This part guards the four propellers of a small filming quadcopter and joins motor plate and battery. Origin: the craft's centre on the ground, z up, nose toward −y.
- Propellers: centres (±33.2, ±33.2), swept radius 27.9 mm, z 19.6 to 25.
- Motor plate: underside at z 35.2, M2 screws 22.8 mm out on both axes, 1.7 mm locating holes at (±21.8, 3) and (3, −21.8).
- Electronics fill the middle above z 26, out to 20.1 mm on both axes. A 6.3 mm capacitor at (0, 12.4) hangs to z 23.
- Battery: 28.6 mm wide, top at z 17.5, under a 1 mm pad, held by a 10 x 1 mm strap.
- Light board: 12.6 mm long, 7.2 widening to 14 mm, centred at y 46.2. Two 2.3 mm battery leads pass at y 53.6.
- A 1.2 mm thick light strip runs round the outside.
- Receiver's aerial: a 0.6 mm wire, whose free end goes down into the deck at (0, −37.5), clear of the propellers.

Loads: 0.08 J bumps, and 1.7 N upward at each motor. 20,000 a year.

Four accurate bores, posts and seats in one piece, 20,000 times a year, call for injection moulding; PA12 is tough enough for knocks, and swells far less in damp air than PA6, so bores and screw holes keep their places. The bores are 28.8 mm in radius, 0.9 mm outside the blades, and flare to 32.4 mm at the top to lead the air in.

The outer arcs take the bumps, so they are solid, about 3.5 mm thick at the foot. The webs between the ducts are cored from below to 1.1 mm walls. The lip overhangs by 1.2 mm, which shelters the light strip, and the mould parts under it.

Four hollow pylons rise to the plate just outside the electronics, with 3.0 mm holes for M2 inserts and three 1.4 mm pins. A well in the deck clears the capacitor.

Two walls 29 mm apart guide the battery. They are only 19 mm long, so their corners stay outside the bores. Behind the light board's rimmed seat, two beaded posts grip the leads.

The model, in build123d:

```python
"""Duct frame."""

from math import radians, sqrt, tan
from build123d import *

BASE = (Align.CENTER, Align.CENTER, Align.MIN)
SIDES = (-1, 1)
DRAFT = 1.0
MOTOR_AT = 33.2
STRAP_W = 10.0
STRAP_T = 1.0
BATTERY_H = 16.5
PAD_T = 1.0
DUCT_Z = STRAP_T + BATTERY_H + PAD_T
DUCT_H, LIP_T, WALL = 5.5, 0.8, 1.1
DECK_Z = DUCT_Z + DUCT_H
LIP_Z = DECK_Z - LIP_T
BORE_R, THROAT_H, FLARE_R, FLARE_END = 28.8, 1.4, 4.2, 32.4
LIP_R = 33.6
WEB_R = 19.0
STRIP_T = 1.2
OPENING_FROM, OPENING_TO = 39.5, 51.0
PYLON_IN = 20.4
PYLON = [(22.6, 33.5, 5.5, 2.2), (25.0, 30.4, 5.2, 2.5), (27.5, 27.7, 5.0, 2.7), (31.0, 26.0, 4.8, 2.8), (35.2, 25.2, 4.6, 2.8)]  # height, nose, half widths inside and at the nose
PYLON_ROOM = [(22.0, 31.0, 3.7, 1.0), (25.0, 28.4, 3.6, 1.1), (27.5, 26.2, 3.5, 1.3), (30.0, 25.0, 3.4, 1.3)]
FRAME_SCREW_AT, INSERT_D, INSERT_DEPTH = 22.8, 3.0, 3.8
GUIDE_D = 1.4
GUIDE_H = 1.5
GUIDES = [(21.8, 3.0), (-21.8, 3.0), (3.0, -21.8)]
TUB_W, TUB_L, BAY_D = 14.4, 26.0, 8.6  # battery seat, and a round bay for the capacitor
SLOT_W, SLOT_WALL, SLOT_L, SLOT_Z = 29.0, 1.4, 19.0, 11.0
STRAP_SLOT_X, STRAP_SLOT_W = 16.9, 1.6
AERIAL_Y, AERIAL_HOLE = -37.5, 0.7  # keeps the aerial's tip out of the ducts
SOLID_FROM = 18.0  # the ducts' outer arcs take the knocks, and are solid; only the webs are cored out
CLIP_Y, CLIP_GAP, CLIP_POST, CLIP_H, CLIP_BEAD = 53.6, 2.0, (2.6, 1.6), 8.6, 0.2  # grips the battery leads, one above the other
PLATE_Z = PYLON[-1][0]
CHEEK_DRAFT = 0.6
CAPACITOR_Y = 12.4
LIGHT_NOSE_W = 7.2
LIGHT_TAIL_W = 14.0
LIGHT_L = 12.6
LIGHT_Y = 46.2
SEAT_PLAY, SEAT_RIM, SEAT_RIM_H = 0.2, 0.8, 1.2


def both_halves(half):
    """The corners of an outline that is symmetric about x = 0."""
    return [*half, *[(-x, y) for x, y in reversed(half)]]


def flat(points, plane=Plane.XY):
    """A polygon in a plane, facing the way the plane does."""
    turning = sum(a[0] * b[1] - a[1] * b[0] for a, b in zip(points, [*points[1:], points[0]]))
    return Face(Wire.make_polygon([plane.from_local_coords(p) for p in (points if turning > 0 else points[::-1])]))


def level(z):
    return Plane.XY.offset(z)


def lean(height, angle=DRAFT):
    return height * tan(radians(angle))


def clover(inset, z):
    """The outline round the four ducts and the webs between them, inset from the lip."""
    reach = sqrt((LIP_R + WEB_R) ** 2 - MOTOR_AT ** 2)
    share = (LIP_R - inset) / (LIP_R + WEB_R)
    near, far = MOTOR_AT * (1 - share), MOTOR_AT + reach * share
    corner = MOTOR_AT + (LIP_R - inset) / sqrt(2)
    quarter = [Edge.make_three_point_arc((far, -near, z), (MOTOR_AT + reach - WEB_R - inset, 0, z), (far, near, z)),
               Edge.make_three_point_arc((far, near, z), (corner, corner, z), (near, far, z))]
    return Face(Wire([edge.rotate(Axis.Z, 90 * k) for k in range(4) for edge in quarter]))


def duct_air(grow=0.0):
    """The air in one duct: a short throat that flares to the lip. With grow, the back of its wall."""
    throat = (BORE_R + grow + lean(THROAT_H), DUCT_Z + THROAT_H)
    with BuildPart() as air:
        with BuildSketch(Plane.XZ):
            with BuildLine():
                foot, mouth = (BORE_R + grow, DUCT_Z), (FLARE_END, DECK_Z - grow)
                Polyline(mouth, (FLARE_END, DECK_Z + 1), (0, DECK_Z + 1), (0, DUCT_Z), foot, throat)
                RadiusArc(throat, mouth, FLARE_R - grow)
            make_face()
        revolve(axis=Axis.Z)
    return air.part


def pylon(rows, inside, corner):
    """A post that flares from the plate down into the junction of two ducts, on the +x side."""
    sections = []
    for z, nose, wide, narrow in rows:
        back = inside + lean(z - rows[-1][0], 0.7)
        section = flat([(back, -wide), (nose, -narrow), (nose, narrow), (back, wide)], level(z))
        sections.append(section.fillet_2d(corner, section.vertices()).outer_wire())
    return Solid.make_loft(sections)


def pylon_room():
    return pylon(PYLON_ROOM, PYLON_IN + WALL, 0.8)


def tub(grow, z):
    """The well in the middle of the deck, down to z."""
    with BuildPart() as well:
        with BuildSketch(level(DECK_Z)):
            RectangleRounded(TUB_W + 2 * grow, TUB_L + 2 * grow, 2 + grow)
            with Locations((0, CAPACITOR_Y)):
                Circle(BAY_D / 2 + grow)
        extrude(amount=z - DECK_Z, taper=DRAFT)
    return well.part


def web_opening():
    """The triangular opening between two lips and the web that joins them, on the +x side."""
    with BuildSketch() as opening:
        with Locations(((OPENING_FROM + OPENING_TO) / 2, 0)):
            Rectangle(OPENING_TO - OPENING_FROM, MOTOR_AT / 2)
        with Locations((MOTOR_AT, MOTOR_AT), (MOTOR_AT, -MOTOR_AT)):
            Circle(LIP_R - 0.4, mode=Mode.SUBTRACT)
        fillet(opening.vertices().group_by(Axis.X)[-1], 0.6)
        fillet(opening.vertices().group_by(Axis.X)[0], 0.4)
    return opening.sketch


def light_outline(grow=0.0):
    """The light board tapers as the web does."""
    with BuildSketch() as outline:
        add(flat(both_halves([(LIGHT_NOSE_W / 2, -LIGHT_L / 2), (LIGHT_TAIL_W / 2, LIGHT_L / 2)])))
        fillet(outline.vertices(), 1)
        if grow:
            offset(amount=grow)
    return outline.sketch


def lead_clip():
    """Two posts with a bead at the tip of each; the leads are pushed down between them."""
    with BuildPart() as clip:
        with BuildSketch(level(DECK_Z - LIP_T / 2)):
            with Locations((0, CLIP_Y)):
                with GridLocations(CLIP_GAP + CLIP_POST[0], 0, 2, 1):
                    Rectangle(*CLIP_POST)
        extrude(amount=CLIP_H + LIP_T / 2, taper=CHEEK_DRAFT)
        with Locations((0, CLIP_Y, DECK_Z + CLIP_H - 0.7)):
            with GridLocations(CLIP_GAP + 2 * lean(CLIP_H, CHEEK_DRAFT) + 2 * (0.6 - CLIP_BEAD), 0, 2, 1):
                Cylinder(0.6, CLIP_POST[1] - 0.4, rotation=(90, 0, 0))
    return clip.part


ducts = [(x * MOTOR_AT, y * MOTOR_AT) for x in SIDES for y in SIDES]
skirt_lean = lean(LIP_Z - DUCT_Z)
with BuildPart() as hollow:
    loft([clover(STRIP_T + WALL, DUCT_Z), clover(STRIP_T + WALL + skirt_lean, DECK_Z - WALL)], ruled=True)
    with Locations(*ducts):
        add(duct_air(WALL), mode=Mode.SUBTRACT)
    add(tub(WALL, DUCT_Z), mode=Mode.SUBTRACT)
    with BuildSketch(level(DUCT_Z)):
        with PolarLocations(0, 4):
            with Locations((SOLID_FROM, SOLID_FROM)):
                Rectangle(2 * LIP_R, 2 * LIP_R, align=Align.MIN)
    extrude(amount=DUCT_H, taper=-DRAFT, mode=Mode.SUBTRACT)
    with PolarLocations(0, 4):
        add(pylon_room())
with BuildPart() as frame:
    extrude(clover(0, LIP_Z), LIP_T, dir=(0, 0, 1))
    fillet(frame.edges().group_by(Axis.Z)[-1], LIP_R - FLARE_END - 0.6)
    loft([clover(STRIP_T + skirt_lean, DUCT_Z), clover(STRIP_T, LIP_Z)], ruled=True)
    with Locations(*ducts):
        add(duct_air(), mode=Mode.SUBTRACT)
    with PolarLocations(0, 4):
        add(pylon(PYLON, PYLON_IN, 1.6))
    # The light board's flat seat with its rim, and the clip behind it
    with BuildSketch(level(DECK_Z + SEAT_RIM_H)):
        with Locations((0, LIGHT_Y)):
            add(light_outline(SEAT_PLAY + SEAT_RIM))
    extrude(amount=-SEAT_RIM_H - DUCT_H / 2)
    add(lead_clip())
    with BuildSketch(level(DECK_Z)):
        with Locations((0, LIGHT_Y)):
            add(light_outline(SEAT_PLAY))
    extrude(amount=SEAT_RIM_H, mode=Mode.SUBTRACT)
    add(hollow.part, mode=Mode.SUBTRACT)
    add(tub(0, DUCT_Z + WALL), mode=Mode.SUBTRACT)
    fillet([e for e in frame.edges() if abs(e.center().Z - DUCT_Z - WALL) < 0.01 and abs(e.center().X) < TUB_W / 2 and abs(e.center().Y) < CAPACITOR_Y + BAY_D / 2], WALL / 2)
    # Openings in three webs, slots for the strap and a hole for the aerial
    with BuildSketch(level(DECK_Z)):
        with PolarLocations(0, 3, 180, 270):
            add(web_opening())
        with GridLocations(2 * STRAP_SLOT_X, 0, 2, 1):
            RectangleRounded(STRAP_SLOT_W, STRAP_W + 1, 0.4)
        with Locations((0, AERIAL_Y)):
            Circle(AERIAL_HOLE / 2)
    extrude(amount=THROAT_H - DUCT_H, mode=Mode.SUBTRACT)
    # The two walls of the battery slot
    with BuildSketch(level(LIP_Z)):
        with GridLocations(SLOT_W + SLOT_WALL, 0, 2, 1):
            Rectangle(SLOT_WALL, SLOT_L)
    extrude(amount=SLOT_Z - LIP_Z, taper=0.6)
    # Holes for the M2 inserts, and the three guide pins
    with Locations((0, 0, PLATE_Z)):
        with PolarLocations(FRAME_SCREW_AT, 4):
            Hole(INSERT_D / 2, INSERT_DEPTH)
        with Locations(*GUIDES):
            Cone(GUIDE_D / 2, GUIDE_D / 2 - lean(GUIDE_H, 5), GUIDE_H, align=BASE)

result = frame.part
```
